Thirty times a year we need the undriven arm of a tilting camera platform that weighs about 50 g with all it carries and works in the dry. The arm turns on a fixed M3 screw, which is the tilt axis; the platform is a 3 mm acrylic plate whose back lies 14 mm ahead of that axis and has a slot for the arm, 12.4 mm high and 3.4 mm wide, centred at the axis' height. It swings 60° up and down, and a fixed upright plate stands 18 mm behind the axis.

Half of 50 g is a quarter of a newton, so stiffness in the hand and a square joint matter more than strength. Laser-cut 3 mm acrylic fits the platform's slot and can be cemented there.

- A 12 mm tab reaches 3 mm forward, through the full thickness of the platform. Shoulders 23 mm high bear on its back and keep the arm square while the cement sets.
- The pivot hole is 3.3 mm, which leaves the M3 screw 0.3 mm of play to turn in.
- The arm ends 6 mm behind the axis, with 5 mm corners. Its rear corners swing at 11.6 mm, so they clear the plate behind by more than 6 mm.

The model, in OpenSCAD:

```openscad
// Pivot arm.

$fn = 96;

SHEET = 3;
PLATFORM_OFF = 14;
ARM_R = 11.5;
ARM_TAB = 12;
ARM_END = 6;
CORNER_R = 5;

holes = [[0, 3.3]];  // [height, diameter]

eps = 0.01;

module outline() {
    hull() {
        translate([-PLATFORM_OFF, -ARM_R])
            square([PLATFORM_OFF + ARM_END - CORNER_R, 2 * ARM_R]);
        for (side = [-1, 1])
            translate([ARM_END - CORNER_R, side * (ARM_R - CORNER_R)])
                circle(r = CORNER_R);
    }
}

module arm() {
    difference() {
        linear_extrude(height = SHEET)
            union() {
                outline();
                translate([-PLATFORM_OFF, 0])
                    square([2 * SHEET, ARM_TAB], center = true);
            }
        for (h = holes)
            translate([0, h[0], -eps])
                cylinder(d = h[1], h = SHEET + 2 * eps);
    }
}

arm();
```
